This fixed internal gear belongs to the first stage of a spacecraft actuator and joins two larger pieces on one axis. The datum is the rear face of a gear ring, 50 mm across, from which six M3 cap heads (5.5 x 3 mm) stand out on a 44 mm circle. Six M3 screws pass between them, from a motor housing 7.2 mm behind, whose 50.01 mm skirt reaches 2 mm forward; a 2.5 mm dowel runs through all three, 15 degrees clockwise from one of these screws, seen from behind. Three planets of 28 teeth, module 0.4, 20 degrees, orbit at 9.6 mm and lie from 3.2 to 6.6 behind the datum. A flexing cup needs free room of 38 mm by 1 at the datum. The surrounding bore is 52 mm. The gear holds 0.22 N m, greased, in vacuum; 60 a year.

The planets reach a pitch radius of 9.6 + 5.6 = 15.2 mm, which gives 76 teeth of module 0.4. Each mesh carries only 0.22 / 0.0152 / 3 = 4.8 N, so wear decides the material: 420 stainless steel with induction-hardened teeth. The tooth gaps are 0.04 mm wide of nominal for play.

A skirt of 50.01 mm bore, 2 deep, centres the piece on the gear ring ahead. A 50 mm step at the rear centres the motor housing in the same way. Both are ground in one holding. The body is 51.8 mm across and stays clear of the 52 mm bore.

Six pockets, 5.9 by 3.5 mm, swallow the screw heads, and the other screws pass through 3.4 mm holes. A room of 39 by 1.4 mm keeps off the flexing cup. Behind it a 33 mm relief shortens the teeth to 4.3 mm. They run out at the rear face, so a broach can pass right through.

The part in build123d (millimetres):

```python
"""Ring gear."""

import math
from build123d import *

EDGE = 0.3  # lead-in chamfer of bores, pilots and shaft ends
PILOT_PLAY = 0.01  # clearance of the pilots that keep the gears concentric (H6/h5)
M3 = (3, 0.5, 2.5, 3.4)
PIN_HOLE = 2.55
STACK_SCREWS, STACK_PCD, STACK_PIN_ANGLE = 6, 44, 15  # bolt circle of the gear ring ahead
STACK_STEP = 360 / STACK_SCREWS
STACK_D, SKIRT_H = 51.8, 2  # ring gear and motor housing stand clear of the bore; a skirt centres each on the piece before it
SPLINE_D = 50
CUP_ROOM_D, CUP_ROOM = 39, 1.4  # free room behind the cup's rim: the cup asks for 38 by 1, and the stack may err by 0.35
MODULE, PRESSURE_ANGLE, BACKLASH = 0.4, 20, 0.04
SUN_TEETH = 20
PLANET_TEETH = 28
RING_TEETH = SUN_TEETH + 2 * PLANET_TEETH
RING_T, RING_RELIEF_D, RING_RELIEF_DEPTH, RING_POCKET_D, RING_POCKET_DEPTH = 7.2, 33, 2.9, 5.9, 3.5
RING_BORE = MODULE * (RING_TEETH - 1.75)
SKIRT_BORE, RING_STEP = SPLINE_D + PILOT_PLAY, RING_T - SKIRT_H - EDGE
RING = (
    [(STACK_D, -SKIRT_H, EDGE / 2), (STACK_D, RING_STEP, EDGE), (SPLINE_D, RING_STEP), (SPLINE_D, RING_T, EDGE)],
    [(SKIRT_BORE, -SKIRT_H, EDGE), (SKIRT_BORE, 0), (CUP_ROOM_D, 0), (CUP_ROOM_D, CUP_ROOM), (RING_RELIEF_D, CUP_ROOM, EDGE),
     (RING_RELIEF_D, RING_RELIEF_DEPTH), (RING_BORE, RING_RELIEF_DEPTH), (RING_BORE, RING_T)],
)
POST_ANGLES = [STACK_STEP * (k + 0.5) for k in range(STACK_SCREWS)]


def polar(radius, angle):
    return radius * math.cos(math.radians(angle)), radius * math.sin(math.radians(angle))


def bolt_circle(pcd, count, first=0):
    return [polar(pcd / 2, first + k * 360 / count) for k in range(count)]


STACK_HOLES, (SPLINE_PIN, STACK_PIN) = bolt_circle(STACK_PCD, STACK_SCREWS), bolt_circle(STACK_PCD, 2, -STACK_PIN_ANGLE)
POST_HOLES = [polar(STACK_PCD / 2, angle) for angle in POST_ANGLES]


def chamfered(contour):
    """The outside and the inside of a turned contour as (diameter, z), with their chamfers worked in."""
    outside, inside = contour
    loop = outside + inside[::-1]
    corners = []
    for before, (d, z, *chamfer), after in zip(loop[-1:] + loop, loop, loop[1:] + loop):
        ways = [Vector((other[0] - d) / 2, other[1] - z).normalized() * chamfer[0] for other in (before, after) if chamfer]
        corners.append([(d + 2 * way.X, z + way.Y) for way in ways] or [(d, z)])
    return sum(corners[: len(outside)], []), sum(corners[len(outside) :], [])[::-1]


def half_section(contour):
    outside, inside = chamfered(contour)
    with BuildSketch(Plane.XZ) as section:
        Polygon(*[(d / 2, z) for d, z in outside + inside[::-1]], align=None)
    return section.sketch


def spaced(holes, z, facing=1):
    """Places for holes that enter at height z, from above (1) or from below (-1)."""
    return [Location((x, y, z), (0 if facing > 0 else 180, 0, 0)) for x, y in holes]


def tooth_corners(teeth, thickness, inner, outer, first):
    """For each tooth, three points up one involute flank and three down the other."""
    pitch_r = MODULE * teeth / 2
    base_r = pitch_r * math.cos(math.radians(PRESSURE_ANGLE))

    def involute(radius):
        angle = math.acos(min(base_r / radius, 1))
        return math.tan(angle) - angle

    flank = [(r, math.degrees(thickness / 2 / pitch_r + involute(pitch_r) - involute(r))) for r in (inner, pitch_r, outer)]
    tooth = [(r, -half) for r, half in flank] + flank[::-1]
    return [[polar(r, first + k * 360 / teeth + half) for r, half in tooth] for k in range(teeth)]


def ring_gaps():
    return tooth_corners(RING_TEETH, math.pi * MODULE / 2 + BACKLASH, RING_BORE / 2, MODULE * (RING_TEETH / 2 + 1.25), 180 / RING_TEETH)


def gear_outline(teeth):
    edges = []
    for tooth, following in zip(teeth, teeth[1:] + teeth):
        edges += [ThreePointArc(*tooth[:3], mode=Mode.PRIVATE), RadiusArc(tooth[2], tooth[3], -math.hypot(*tooth[2]), mode=Mode.PRIVATE)]
        edges += [ThreePointArc(*tooth[3:], mode=Mode.PRIVATE), RadiusArc(tooth[5], following[0], -math.hypot(*tooth[5]), mode=Mode.PRIVATE)]
    with BuildSketch() as outline:
        make_face([edge.edge() for edge in edges])
    return outline.sketch


gaps = gear_outline(ring_gaps())
with BuildPart() as part:
    revolve(half_section((RING[0], [*RING[1][:-2], (0, RING_RELIEF_DEPTH), (0, RING_T)])), Axis.Z)
    with Locations(spaced(POST_HOLES, 0, -1)):
        Hole(RING_POCKET_D / 2, RING_POCKET_DEPTH)
    with Locations(spaced(STACK_HOLES, RING_T)):
        Hole(M3[3] / 2, RING_T)
    with Locations(spaced([STACK_PIN], RING_T)):
        Hole(PIN_HOLE / 2, RING_T)
    extrude(gaps, RING_T, mode=Mode.SUBTRACT)

result = part.part
```
